- Closes the cable end of a resistor's sand-filled chamber and holds the hot element central in it.
- Datum: the middle of the element core's end face; x into the core, y across.
- Core: 46 x 5 mm, with a central round-ended bore of 7.2 x 2.4 mm.
- Two live strips, 4 x 0.5 mm, leave the core at y = ±7.5 and run outward past this part. One has a side branch at x = -3.7 to -2, between y = -7.5 and -15.5, which must stay clear.
- Mica paper, 0.5 mm in all, is wound tightly round this part and must not be bent tighter than 1.5 mm radius. The wrapped part slides into a cavity of 53.6 x 9.5 mm with 0.8 mm of play in width and 0.3 in height.
- Fine dry sand is poured in past it, cable end up. Silicone paste is then laid on its outer face.
- The core reaches about 300 °C. 20,000 a year.

Live strips and a hot core ask for a ceramic, and every feature here can point along x, so steatite is pressed and fired with no undercut.

Cavity less play less wrap gives a plate of 51.8 x 8.2 mm, with 1.5 mm corners for the mica. It is 3 mm thick and stands 4 mm off the core, which clears the strip's branch by 0.3 mm and lets the sand spread.

A boss of 9 x 5 mm bridges that gap and bears on the core, so only a small area takes its heat. From it a peg of 7 x 2.2 mm reaches 4 mm into the bore, with 0.1 mm of play all round. Firing varies by about 1%, or 0.07 mm on the peg's width. Its tip is chamfered to find the bore.

The strips pass through slots of 5 x 1 mm. Two holes of 7 x 4.5 mm at y = ±20 take the sand, one to each side of the strips.

The part in OpenSCAD (millimetres):

```openscad
// Plug.

$fn = 96;

CAVITY_W = 53.6;
CAVITY_H = 9.5;
PLUG_T = 3;
PLUG_GAP = 4;
LINER_PLIES = 5;
LINER_PLY = 0.1;
LINER_PLAY_W = 0.8;  // play to slide in; the sand then presses it to the walls
LINER_PLAY_H = 0.3;
LINER_T = LINER_PLIES * LINER_PLY;
PLUG_W = CAVITY_W - LINER_PLAY_W - 2 * LINER_T;
PLUG_H = CAVITY_H - LINER_PLAY_H - 2 * LINER_T;
PLUG_R = 1.5;
BOSS_W = 9;
PEG_W = 7;
PEG_T = 2.2;
PEG_L = 4;
PEG_CHAMFER = 0.4;
FILL_Y = 20;  // the sand goes in here
FILL_W = 7;
FILL_H = 4.5;
FORMER_T = 5;
STRIP_T = 0.5;
STRIP_W = 4;
TAIL_Y = 7.5;

eps = 0.01;

// A slot of overall width w and height h, centred on the origin.
module slot(w, h) {
    hull()
        for (side = [-1, 1])
            translate([side * (w - h) / 2, 0])
                circle(d = h);
}

// A plate whose boss bears on the former's end at x = 0, and whose peg centres it.
// Drawn lying flat, with the peg up.
module plug_body() {
    translate([0, 0, -PLUG_GAP - PLUG_T])
        linear_extrude(PLUG_T)
            offset(r = PLUG_R)
                square([PLUG_W - 2 * PLUG_R, PLUG_H - 2 * PLUG_R], center = true);

    translate([0, 0, -PLUG_GAP - eps])
        linear_extrude(PLUG_GAP + eps)
            slot(BOSS_W, FORMER_T);

    translate([0, 0, -eps])
        hull() {
            linear_extrude(PEG_L - PEG_CHAMFER + eps)
                slot(PEG_W, PEG_T);
            linear_extrude(PEG_L + eps)
                slot(PEG_W - 2 * PEG_CHAMFER, PEG_T - 2 * PEG_CHAMFER);
        }
}

module plug() {
    difference() {
        plug_body();
        translate([0, 0, -PLUG_GAP - PLUG_T - eps])
            linear_extrude(PLUG_T + 2 * eps)
                for (side = [-1, 1]) {
                    translate([side * TAIL_Y, 0])
                        slot(STRIP_W + 2 * STRIP_T, 2 * STRIP_T);
                    translate([side * FILL_Y, 0])
                        slot(FILL_W, FILL_H);
                }
    }
}

rotate([90, 0, 90])
    plug();
```
